- Job: the gripping surface on the first segment of a robot hand's shorter fingers. It must hold smooth objects without marking them.
- Origin: knuckle axis, z along the finger.
- It lies on a flat steel face, 15 mm wide, that runs from z 5.9 to 23.2, 5 mm from the knuckle axis on the palm side (y -5).
- That face has two through holes, 2.2 mm across and 1.3 mm deep, at 3.4 mm either side of the middle and z 14.2.
- From its upper end a notch, 3 mm wide and 7.5 mm long, runs down the middle. A 1.5 mm thick steel bar swings out through it as the finger bends, and must not rub.
- Load: an object pressing with 100 N. Dry indoor use.
- Quantity: 1,000 a year.

Grip without marks calls for a soft elastomer. I choose TPU of 60 Shore A, because it can be injection moulded with its locating features in one shot.

The pad is 12.8 mm wide, about 1 mm inside the steel on each side, so its edge is not the first thing to catch. It covers the full 17.3 mm of length. Under 100 N the mean pressure is about 0.5 MPa.

It is bonded over its whole back. Two tapered pips, 2.1 mm at the root and 1.2 mm long, drop into the steel's holes and set its position while the adhesive cures. They end just short of the far side.

The thickness falls from 2.8 mm near the knuckle to 1.4 mm at the upper end. A 3 mm slot follows the steel's notch and flares at its mouth. The sides slope by 5° to leave the mould, and the gripping face has 0.8 mm rounded edges, except at the notched end.

The part in CadQuery (millimetres):

```python
"""Proximal pad short."""

import cadquery as cq

PROXIMAL = {"short": 34.5, "long": 39.5}
EAR_R = 5
LINK_SHOULDER = 5.9
PAD_W, PAD_GAP, PAD_SLOT, PAD_SLOT_FLARE, PAD_T = 12.8, 11.3, (3, 7.5), 0.9, (2.8, 1.4)
PAD_WEB_T, PAD_PIP, PAD_PIP_D = 1.3, (3.4, 14.2), 2.2


def pad_slot(length):
    """The notch that the coupling bar swings into, in the pad and in the web under it."""
    top, mouth = length - PAD_GAP, PAD_SLOT[0] / 2 + PAD_SLOT_FLARE
    slot = cq.Workplane("XZ", origin=(0, 0, top)).slot2D(2 * PAD_SLOT[1], PAD_SLOT[0], 90).extrude(10)
    flare = cq.Workplane("XZ", origin=(0, 0, top)).polygon(4, 2 * mouth).extrude(10)
    return slot.union(flare)


def pip_seats():
    """Places on a proximal link's palm side where the pad's two pips go in."""
    return [cq.Vector(way * PAD_PIP[0], -EAR_R, PAD_PIP[1]) for way in (1, -1)]


length = PROXIMAL["short"]

low, top = LINK_SHOULDER, length - PAD_GAP
corner = 2.2
pad = (
    cq.Workplane("XZ", origin=(0, -EAR_R, 0))
    .moveTo(-PAD_W / 2, top)
    .lineTo(-PAD_W / 2, low + corner)
    .tangentArcPoint((corner, -corner), relative=True)
    .lineTo(PAD_W / 2 - corner, low)
    .tangentArcPoint((corner, corner), relative=True)
    .lineTo(PAD_W / 2, top)
    .close()
    .extrude(PAD_T[0] + 0.5, taper=5)
)
crown = [(-EAR_R - PAD_T[0], low), (-EAR_R - PAD_T[1], top), (-12, top), (-12, low)]
pad = pad.cut(cq.Workplane("YZ").polyline(crown).close().extrude(PAD_W, both=True))
pad = pad.faces("<Y").edges("not >Z").fillet(0.8)
for seat in pip_seats():
    pip = cq.Solid.makeCone(
        PAD_PIP_D / 2 - 0.05, PAD_PIP_D / 2 - 0.2, PAD_WEB_T - 0.1, pnt=seat, dir=cq.Vector(0, 1, 0)
    )
    pad = pad.union(cq.Workplane(obj=pip))
pad = pad.cut(pad_slot(length))

result = pad
```
